- Lower half of the slot that holds one ear of a syringe's flange in the right jaw of a gripper. A separate flat lid closes it from above.
- Datum: the syringe's axis with the jaw closed, at the top of the jaw's pad; x to the right, y to the back.
- Jaw pad: x 13 to 29, y 6 to 34, with M4 threads at (23, 18) and (23, 28).
- Lid: 4.76 thick, held by the two jaw screws and an M4 x 12 screw at (34, -7).
- Syringe: barrel radius 15; flange 52 long in x, 22 wide, 2.3 thick, with its underside at z = 5.5.
- The jaw closes along x. The flange may arrive up to 2 mm low.
- When the jaw opens by 12, the flange must be free.
- Load: 25 N down on the ear.
- 25 a year.

I mill this from 6061-T6 plate, on both sides. The block is 8.5 thick with a pocket 3 deep, so the floor is at 5.5 and the 2.3 flange has 0.7 of play under the lid.

The inner face is at x = 16, 1 clear of the barrel. The flange ends at 26, so 10 of it lies in the pocket, and opening the jaw by 12 frees it by 2. The pocket runs to x = 28.

The floor's inner edge has a 30 degree ramp, 2 deep, which lifts a low flange as the jaw closes. The pocket is open at the front. Its rear wall, at y = 12, flares by 5 toward the barrel to guide a flange that sits too far back.

The ear's load acts 6 in front of the pad. Even with the block taken as 5.5 thick, 25 x 6/(27 x 5.5²/6) is about 1 MPa. The front lid screw has its thread in the block, outside the pocket.

The model, in build123d:

```python
"""Right flange seat. With its lid it makes the slot for one ear of the syringe's flange."""

import math
from build123d import *

def grid(xs, ys, zs):
    """Every point with one of these x, y and z."""
    xs, ys, zs = (v if isinstance(v, (tuple, list)) else [v] for v in (xs, ys, zs))
    return [(x, y, z) for x in xs for y in ys for z in zs]


DOWN = (0, 0, -1)
CLEAR = {3: 3.4, 4: 4.5, 5: 5.5, 6: 6.6, 8: 9}  # ISO 273 medium
CATCH_X = (16, 43)
CATCH_Y = (-14, 34)
CATCH_SEAT = 8.5
CATCH_SLOT = 3
CATCH_REACH = (28, 12)
RAMP, RAMP_ANGLE, RAMP_END, CATCH_FLARE = 2, 30, 9.5, (8, 5)  # lead-ins of the slot for the syringe's flange
RAMP_RUN = RAMP / math.tan(math.radians(RAMP_ANGLE))
CATCH_SCREWS, CATCH_LID_SCREW = grid(23, (18, 28), 0), (34, -7, 0)
HANGING = (Align.CENTER, Align.CENTER, Align.MAX)
CUT = Mode.SUBTRACT


def slab(xs, ys, zs, mode=Mode.ADD, radius=0, along=Axis.Z):
    """A block between two x, two y and two z, with its edges along one axis rounded."""
    spans = [sorted(v) for v in (xs, ys, zs)]
    block = Solid.make_box(*(high - low for low, high in spans), Plane([low for low, _ in spans]))
    add(block.fillet(radius, block.edges().filter_by(along)) if radius else block, mode=mode)


def outline(plane, corners):
    """A sketch through corners (u, v) or (u, v, radius)."""
    with BuildSketch(plane) as sketch:
        with BuildLine():
            Polyline(*[corner[:2] for corner in corners], close=True)
        make_face()
        for u, v, radius in (corner for corner in corners if len(corner) == 3):
            fillet(sketch.vertices().sort_by_distance((u, v, 0))[0], radius)
    return sketch.sketch


def prism(plane, corners, length, mode=Mode.ADD):
    extrude(outline(plane, corners), length, dir=plane.z_dir, mode=mode)


def hole(spots, out, d, depth):
    """Holes into the face that looks toward out."""
    with Locations(*[Plane(spot, z_dir=out) for spot in spots]):
        Cylinder(d / 2, depth, align=HANGING, mode=CUT)


side = 1

mouth, floor, (reach, back), (along, across) = CATCH_X[0], CATCH_SEAT - CATCH_SLOT, CATCH_REACH, CATCH_FLARE
with BuildPart() as block:
    slab(CATCH_X, CATCH_Y, (0, CATCH_SEAT), radius=1)
    prism(Plane.XY.offset(floor), [(mouth, CATCH_Y[0]), (reach, CATCH_Y[0]), (reach, back, 2.5), (mouth + along, back, 2.5), (mouth, back + across)], CATCH_SLOT, CUT)
    prism(Plane.XZ.offset(-RAMP_END), [(mouth, floor - RAMP), (mouth + RAMP_RUN, floor), (mouth, floor)], RAMP_END - CATCH_Y[0], CUT)
    with Locations((mouth, RAMP_END, floor)):
        Cone(0, RAMP_RUN, RAMP, align=HANGING, mode=CUT)
    hole(CATCH_SCREWS, DOWN, CLEAR[4], CATCH_SEAT)
    hole([CATCH_LID_SCREW], DOWN, 4, CATCH_SEAT)
    if side < 0:
        mirror(about=Plane.YZ, mode=Mode.REPLACE)

result = block.part
```
